This block ends the spine of a V-tail quadcopter, holds both tail arms and stands on the floor. Datum: the tube's tail end, on its axis; lengths run forward.

- Tube: 12 mm carbon, to be stopped endwise. Vertical cross holes: 3.2 mm at 7, 3.05 mm at 14.5. M3 x 20 cap screws from below, heads 10.5 mm under the axis, nuts inside the tube.
- Arms: flat, 21 x 4 mm, rising 49 degrees each side; inner faces 14 mm from the axis, lengthwise from 0 to 21. Roots start 1.8 mm up the slope. Screws of 2.2 mm, 5.5 and 13.5 mm up the slope, at 3.5 and 17.5, reach 7 mm in.
- Propeller discs: 127 mm, parallel to the arms, centred 68 mm up the slope and 33 mm out from the axis, at 10.5. Clear them by 5 mm.
- Top: flat for a transmitter 15 mm wide.
- Floor: 43 mm below the axis.
- Loads: 17 N on a foot, 2.4 N m about the tube.
- 25 a year; dry, to 35 °C.

The propellers leave a narrow wedge for the legs, so these splay at 45 degrees to feet 65 mm apart overall and pass 9 mm from the discs. At 5 x 14 mm, a leg sees 17 N × 24 mm / 57 mm³ = 7 MPa.

- PLA, printed on the back face: block and legs rise from it together, and strands run along the legs.
- A 1.5 mm end wall stops the tube. A 9 mm hole in it lets the drill's point through, and a relief groove gives the 12.1 mm drill room to run out.
- Each arm lies in a rebate, its outer face flush with the cheek below.
- The arms' pilots are 1.9 mm and stay as printed, because the legs block a drill chuck; they print slightly small.
- Cross holes match the tube's. They stop 2.5 mm short of the top, which keeps a whole flat 17 mm wide.
- The crotch ties the legs together around the 6 mm ways for the screw heads.

The model, in FreeCAD:

```python
"""Rear mount. The origin is the spine's axis in the back face, 1.5 mm behind the tube's end; forward is -y."""

import FreeCAD as App
import Part
from FreeCAD import Vector
from math import cos, radians, sin, tan

TUBE_D = 12
BORE = TUBE_D + 0.1  # drilled; the lock screws take up the play
BORE_LEAD_IN = 0.5
HOLE_LEAD_IN = 0.3  # at the holes for screws
ARM_T = 4
SCREW_ROWS = 14
REAR_ARM_W = 21
REAR_SCREWS = (4, 12)  # up the V, from the ledge
BELLY = 12.5  # underside of the block
LEG_DEPTH = 14  # along the spine
LEG_ANGLE = 45
FOOT_W = 7
FOOT_H = 7.5
KNEE_R = 3
NECK_R = 4
NECK_TOP = 8  # inside the block
V_ANGLE = 49  # tail arms, from level
V_SEAT = 14  # from the spine's axis to an arm's seat
V_LEDGE = 1.5  # up the V, where the arm's rebate begins
V_SEAT_L = 16
REAR_TOP = 12.5  # flat seat for a video transmitter
SHOULDER_R = 10
REAR_NECK = 7  # half width
REAR_CROTCH = 17  # ties the legs together round the lock screws' heads
REAR_STANCE = 32.5
REAR_DROP = 43
END_WALL = 1.5  # behind the arms; it stops the spine
END_HOLE = 9  # lets the drill's point through
BORE_RELIEF = (12.5, 1.2)  # across, long: where the drill runs out
PRINTED_PILOT = 1.9  # in the rear mount; it prints 0.1 to 0.2 smaller
PILOT_DEPTH = 8  # the arms' screws reach 7 in
LOCK_L = 20
HEAD_WAY = 6  # for the head and its key
TIP_ROOM = 0.5  # in a blind hole
CROSS_STATIONS = (7, 14.5)  # from either end of the spine
CROSS_HOLES = (3.2, 3.05)
CROSS_SEAT = 10.5  # from the spine's axis to the heads
REAR_DEPTH = REAR_ARM_W + END_WALL
REAR_CROSS_DEPTH = LOCK_L + TIP_ROOM


def pos(x, y, z=0):
    """A placement that only moves."""
    return App.Placement(Vector(x, y, z), App.Rotation())


def rot(axis, angle):
    """A placement that only turns."""
    return App.Placement(Vector(0, 0, 0), App.Rotation(axis, angle))


SIDES = (rot(Vector(0, 0, 1), 0), rot(Vector(0, 0, 1), 180))
FORWARD = rot(Vector(1, 0, 0), 90)
DOWNWARD = rot(Vector(1, 0, 0), 180)


def hole_grid(stations, rows):
    """Two rows of holes along an arm."""
    return [pos(x, y) for x in stations for y in (-rows / 2, rows / 2)]


REAR_SEATS = [pos(0, -END_WALL - REAR_ARM_W / 2) * side * rot(Vector(0, 1, 0), -V_ANGLE) * pos(V_LEDGE, 0, -V_SEAT) * DOWNWARD for side in SIDES]
REAR_PILOTS = [seat * hole for seat in REAR_SEATS for hole in hole_grid(REAR_SCREWS, SCREW_ROWS)]
CROSS_HEADS = [pos(0, y, -CROSS_SEAT) * DOWNWARD for y in CROSS_STATIONS]  # from the tube's end, with y into the tube
REAR_CROSS_HEADS = [pos(0, -END_WALL) * SIDES[1] * head for head in CROSS_HEADS]


def both_sides(right):
    """The corners of an outline that is symmetric about the spine, from those of its right half."""
    return [*right, *[(-x, z) for x, z in reversed(right)]]


def on_v(up, out):
    """The point of the rear mount's outline that lies so far up the V, and so far out from the spine's axis."""
    a = radians(V_ANGLE)
    return up * cos(a) + out * sin(a), up * sin(a) - out * cos(a)


def extrude_outline(corners, depth):
    """An outline in the back face, extruded forward."""
    points = [Vector(x, 0, z) for x, z in corners]
    return Part.Face(Part.makePolygon(points + points[:1])).extrude(Vector(0, -depth, 0))


def fillet_at(shape, height, radius):
    """Round the edges along the spine that lie at this height."""
    edges = [e for e in shape.Edges if e.BoundBox.YLength > 1 and abs(e.CenterOfMass.z - height) < 0.01]
    return shape.makeFillet(radius, edges)


def splayed_legs(stance, drop, crotch, neck):
    """Two splayed legs with upright feet, which meet in a neck under the spine."""
    slope = tan(radians(LEG_ANGLE))
    knee = FOOT_H - drop
    hip = knee + (stance - neck) * slope
    legs = extrude_outline(both_sides([
        (stance - FOOT_W + (crotch + knee) / slope, -crotch),
        (stance - FOOT_W, knee),
        (stance - FOOT_W, -drop),
        (stance, -drop),
        (stance, knee),
        (neck, hip),
        (neck, -NECK_TOP),
    ]), LEG_DEPTH)
    for height, radius in ((knee, KNEE_R), (-crotch, KNEE_R), (hip, NECK_R)):
        legs = fillet_at(legs, height, radius)
    return legs


def countersunk_hole(place, radius, lead_in, depth):
    """A hole down along -z of its placement, with a 90 degree countersink."""
    down = Vector(0, 0, -1)
    sink = radius + lead_in
    hole = Part.makeCylinder(radius, depth, Vector(0, 0, 0), down)
    hole = hole.fuse(Part.makeCone(sink, 0, sink, Vector(0, 0, 0), down))
    return hole.transformed(place.toMatrix())


a = radians(V_ANGLE)
cheek, shoulder = V_SEAT + ARM_T, V_LEDGE + V_SEAT_L

# Each arm lies in a rebate: its root just clear of the ledge, its outer face flush with the cheek
block = extrude_outline(both_sides([
    on_v((cheek * cos(a) - BELLY) / sin(a), cheek),
    on_v(V_LEDGE, cheek),
    on_v(V_LEDGE, V_SEAT),
    on_v(shoulder, V_SEAT),
    on_v(shoulder, (shoulder * sin(a) - REAR_TOP) / cos(a)),
]), REAR_DEPTH)
block = fillet_at(block, REAR_TOP, SHOULDER_R)
legs = splayed_legs(REAR_STANCE, REAR_DROP, REAR_CROTCH, REAR_NECK)
mount = block.fuse(legs).removeSplitter()

# The bore ends at a shoulder for the spine
holes = [
    countersunk_hole(pos(0, -REAR_DEPTH) * FORWARD, BORE / 2, BORE_LEAD_IN, REAR_DEPTH - END_WALL),
    Part.makeCylinder(BORE_RELIEF[0] / 2, BORE_RELIEF[1], Vector(0, -END_WALL, 0), Vector(0, -1, 0)),
    Part.makeCylinder(END_HOLE / 2, END_WALL, Vector(0, -END_WALL, 0), Vector(0, 1, 0)),
]
# Pilot holes for the arms
for pilot in REAR_PILOTS:
    holes.append(countersunk_hole(pilot, PRINTED_PILOT / 2, HOLE_LEAD_IN, PILOT_DEPTH))
# Holes for the lock screws: the heads are sunk between the legs, and the top stays whole
for head, d in zip(REAR_CROSS_HEADS, CROSS_HOLES):
    holes.append(Part.makeCylinder(HEAD_WAY / 2, REAR_DROP - CROSS_SEAT).transformed(head.toMatrix()))
    holes.append(countersunk_hole(head, d / 2, HOLE_LEAD_IN, REAR_CROSS_DEPTH))
for hole in holes:
    mount = mount.cut(hole)

result = mount.removeSplitter()
Part.show(result)
```
